Please design the base of a rack air sensor. Datum: centre of the underside; x right, y rear, z up, mm. Rim: 51 x 66 at z 14.3.

- Circuit board: underside z 6.7, top 8.3; 2.0 holes at (±8, -25.5); 2.2 x 7 screws at (0, -10.5) and (0, 16.5); 9 wide side notches at y 0, in to x ±12.
- Jacks: 14.8 wide at x ±9.7, through the front from z 8.3. Wires: 25 wide, through the rear above z 9.
- Cover: recess 0.95 in from the outline, z 14.7 to 16, except a 6 wide pad at left centre. Bosses end at z 21.1 at (±16.5, 0), for the same screws from below.
- Lamp: 100 N down at (16, 23.5); leads project below the board.
- Mounting: two 3 mm pan-head screws, left side down, or a 4.8 tie.

Cables push 30 N, tug 50 N, along y. Product 48 g. Side air inlets; UL 94 V-0; straight-pull tools; 20,000 yearly.

Everything rests on this part, and every feature must form along one pull. I choose injection-moulded V-0 ABS with 2 mm walls.

Twenty air slots cut across the lower side edges, so they need no side action. The jack and wire openings are notches from the rim. A lip 0.8 to 1 mm thick enters the cover with about 0.16 mm of play, notched for the pad.

Dowels 1.8 mm across at the board locate it; posts with 1.8 mm pilots give its screws 5.0 mm of full thread. A hollow post bears the lamp's load clear of its leads.

Two wells carry the case screws' heads up to z 19.4, leaving 4.9 mm of full thread in the cover.

The keyholes run along x, so cable forces meet solid flanks. Sprung jaws with a 2.6 mm waist close behind each shank, at 1.5 x 1.4 x 0.2 / 6.5² = 1.0% strain. A rib arches over the heads, 3.2 mm above the floor, to guard the board.

The part in CadQuery (millimetres):

```python
"""Lower shell."""

import math

import cadquery as cq

WIDTH = 51
LENGTH = 66
SEAM, REVEAL = 14.5, 0.4  # the shells' rims stand apart by a shadow line
LOWER_RIM = SEAM - REVEAL / 2
CORNER_R = 2.8
LOWER_DRAFT = 3
CAVITY_DRAFT, DRAFT = 1.5, 0.5  # vents and wells let go first, ribs and bosses keep a shell on its core
WALL = 2
LIP_TOP, REBATE, LIP_PLAY, LIP_DRAFT = 16, 0.95, 0.15, 2
GATE_PAD = 6  # on the left the upper shell keeps its full wall down to the rim, where it is fed
VENT_W, VENT_FIRST, VENT_PITCH, VENT_L = 1.7, 4.4, 3.35, 9
LOWER_VENTS, LOWER_VENT_Z = 5, 7.2
LOWER_VENT_X = 20.5
BOARD_T = 1.6
BOARD_TOP = 8.3
BOARD_Z = BOARD_TOP - BOARD_T
PILOT_D = 1.8
CLEAR_D = 2.5
BOSS_D = 4.6
WELL_D, WELL_WALL, WELL_TOP, WELL_FLOOR = 5.8, 1.3, 21, 1.6
BOSS_X = 16.5
CASE_SCREWS = [(-BOSS_X, 0), (BOSS_X, 0)]
BOARD_SCREWS = [(0, -10.5), (0, 16.5)]
RIB_T, RIB_L, RIB_X, RIB_Y, ROOT_R = 1.2, 6, 8, 25.5, 0.5
DOWEL_D = 1.9
DOWEL_TOP = 8.1
DOWEL_LEAD = 0.3
DOWELS = [(-RIB_X, -RIB_Y), (RIB_X, -RIB_Y)]  # centre the jacks in their windows
KEYHOLE_X, KEYHOLE_Y, KEYHOLE_PITCH = -14.5, -10.5, 21
KEYHOLE_D, KEYHOLE_W, KEYHOLE_RUN = 6.5, 3.4, 8.5
WAIST, JAW_X, JAW_L, JAW_T, JAW_SLANT, JAW_GAP, JAW_R = 2.6, 6.6, 6.5, 1.4, 17, 1, 0.4  # each jaw gives 0.2 to the shank
GUARD_L, HEAD_ROOM, HEAD_WAY, SHUT_DRAFT = 38, 3.2, 1.7, 3  # a rib arches over the heads and keeps them off the board
SEAT_RIB_L, SEAT_RIB_X = 10, KEYHOLE_RUN + (KEYHOLE_D + RIB_T) / 2  # stiffens the floor where a head bears
KEYHOLES = [(KEYHOLE_X + k * KEYHOLE_PITCH, KEYHOLE_Y) for k in range(2)]
TIE_SLOTS, TIE_L, TIE_W = [(0, 1), (0, 7)], 5.5, 2.5  # or a 4.8 mm cable tie straps it to a rack post
JACK_X, JACK_Y = 9.7, -32.1
WINDOW_W = 15.6
SILL_PLAY = 0.3
JACKS = [(-JACK_X, JACK_Y), (JACK_X, JACK_Y)]
WIRE_WINDOW_W, WIRE_WINDOW_Z = 25.4, 9
LAMP = (16, 23.5)
POST_BORE = 4.8  # a hollow post bears the board under the lamp, clear of its leads


def pin(d, z0, z1, angle=DRAFT):
    """A round body, d wide at z0, that narrows up to z1."""
    height = z1 - z0
    top_r = d / 2 - height * math.tan(math.radians(angle))
    return cq.Workplane(obj=cq.Solid.makeCone(d / 2, top_r, height, cq.Vector(0, 0, z0)))


def oblong(w, length, z0, z1, angle=DRAFT, r=0):
    """A rectangular body, w x length at z0, that narrows on the way to z1."""
    plan = cq.Sketch().rect(w, length)
    if r:
        plan = plan.vertices().fillet(r).reset()
    return cq.Workplane("XY", origin=(0, 0, z0)).placeSketch(plan).extrude(z1 - z0, taper=angle)


def spread(places, body):
    """A copy of the body at each place."""
    shape = body.val()
    return cq.Workplane("XY").pushPoints(places).eachpoint(lambda place: shape.moved(place))


def bank(count, first=VENT_FIRST):
    return [first + k * VENT_PITCH for k in range(count)]


def lower_form(inset=0, rim=LOWER_RIM):
    """The lower shell's outer form, or its cavity."""
    return (
        oblong(WIDTH - 2 * inset, LENGTH - 2 * inset, rim, inset, LOWER_DRAFT)
        .edges("not >Z")
        .fillet(CORNER_R - inset)
    )


def lip():
    """The lip stands inside the rim and leaves room for the gate pad."""
    inset = REBATE + LIP_PLAY
    body = oblong(WIDTH - 2 * inset, LENGTH - 2 * inset, LOWER_RIM, LIP_TOP, LIP_DRAFT, CORNER_R - inset)
    spare = 2 * (LIP_TOP - LOWER_RIM) * math.tan(math.radians(LIP_DRAFT))
    gate_pad = oblong(3 * WALL + spare, GATE_PAD + 2 * LIP_PLAY + spare, LIP_TOP, LOWER_RIM, LIP_DRAFT)
    return body.cut(spread([(-WIDTH / 2, 0)], gate_pad))


def keyhole():
    """The shank goes from the entry between two sprung jaws, which close behind it, into a rigid seat."""
    room = cq.Wire.makePolygon(  # the room round one jaw
        [
            cq.Vector(x, y, 0)
            for x, y in [
                (-JAW_L, -KEYHOLE_D / 2),
                (JAW_GAP, -WAIST / 2),
                (JAW_GAP, JAW_T + JAW_GAP),
                (-JAW_L, JAW_T + JAW_GAP),
                (-JAW_L, JAW_T),
                (0, JAW_T),
                (0, 0),
                (-JAW_L, 0),
            ]
        ],
        close=True,
    )
    room = room.fillet2D(JAW_R, room.Vertices())
    slant = cq.Location(cq.Vector(JAW_X, WAIST / 2 + JAW_R, 0), cq.Vector(0, 0, 1), -JAW_SLANT)
    room = room.moved(slant * cq.Location(cq.Vector(JAW_R, -JAW_R, 0)))
    entry = cq.Workplane("XY").circle(KEYHOLE_D / 2).extrude(WALL)
    seat = cq.Workplane("XY").center(KEYHOLE_RUN, 0).circle(KEYHOLE_W / 2).extrude(WALL)
    return (
        cq.Workplane("XY")
        .newObject([room])
        .toPending()
        .extrude(WALL)
        .mirror("XZ", union=True)
        .union(entry)
        .union(seat)
    )


shell = lower_form().union(lip()).cut(lower_form(WALL, LIP_TOP))

# Notches through lip and wall for the jacks and, at the rear, for the contact wires
shell = shell.cut(spread(JACKS, oblong(WINDOW_W, 3 * WALL, LIP_TOP, BOARD_TOP - SILL_PLAY)))
shell = shell.cut(spread([(0, -JACK_Y)], oblong(WIRE_WINDOW_W, 3 * WALL, LIP_TOP, WIRE_WINDOW_Z)))

ribs = [(x, y) for x in (-RIB_X, RIB_X) for y in (-RIB_Y, RIB_Y)]  # under jacks and terminals
shell = shell.union(spread(ribs, oblong(RIB_T, RIB_L, WALL, BOARD_Z, r=ROOT_R)))
dowel = pin(DOWEL_D, WALL, DOWEL_TOP).faces(">Z").edges().chamfer(DOWEL_LEAD)
shell = shell.union(spread(DOWELS, dowel))
shell = shell.union(spread(BOARD_SCREWS, pin(BOSS_D, WALL, BOARD_Z)))
post = pin(POST_BORE + 2 * RIB_T, WALL, BOARD_Z).cut(pin(POST_BORE, WALL, BOARD_Z, -DRAFT))
shell = shell.union(spread([LAMP], post))
shell = shell.union(spread(CASE_SCREWS, pin(WELL_D + 2 * WELL_WALL, WALL, WELL_TOP, CAVITY_DRAFT)))

floor = max(
    shell.faces("|Z").filter(lambda f: abs(f.Center().z - WALL) < 0.01).vals(),
    key=lambda f: f.Area(),
)
shell = shell.newObject([e for root in floor.innerWires() for e in root.Edges()]).fillet(ROOT_R)

shell = shell.union(spread([(0, KEYHOLE_Y)], oblong(GUARD_L, RIB_T, WALL, BOARD_Z, r=ROOT_R)))
seat_ribs = [(x + SEAT_RIB_X, y) for x, y in KEYHOLES]
shell = shell.union(spread(seat_ribs, oblong(RIB_T, SEAT_RIB_L, WALL, BOARD_Z, r=ROOT_R)))

shell = shell.cut(spread(KEYHOLES, keyhole()))
shell = shell.cut(spread(TIE_SLOTS, oblong(TIE_L, TIE_W, 0, WALL, 0, ROOT_R)))

# The screw heads' way up into the lower shell
well = pin(WELL_D, 0, WELL_TOP - WELL_FLOOR, CAVITY_DRAFT).faces(">Z").edges().fillet(ROOT_R / 2)
shell = shell.cut(spread(CASE_SCREWS, well))

# The arches under the guard rib, open through the floor
head_ways = [(x + KEYHOLE_RUN / 2, y) for x, y in KEYHOLES]
head_way = oblong(KEYHOLE_RUN + KEYHOLE_D, HEAD_WAY, 0, WALL + HEAD_ROOM, SHUT_DRAFT, ROOT_R)
shell = shell.cut(spread(head_ways, head_way))

vents = [
    (side * (LOWER_VENT_X + VENT_L / 2), end * y)
    for y in bank(LOWER_VENTS)
    for side in (-1, 1)
    for end in (-1, 1)
]
shell = shell.cut(spread(vents, oblong(VENT_L, VENT_W, 0, LOWER_VENT_Z, CAVITY_DRAFT)))

shell = (
    shell.copyWorkplane(cq.Workplane("XY", origin=(0, 0, WELL_TOP)))
    .pushPoints(CASE_SCREWS)
    .hole(CLEAR_D)
    .pushPoints(BOARD_SCREWS)
    .hole(PILOT_D)
)

result = shell
```
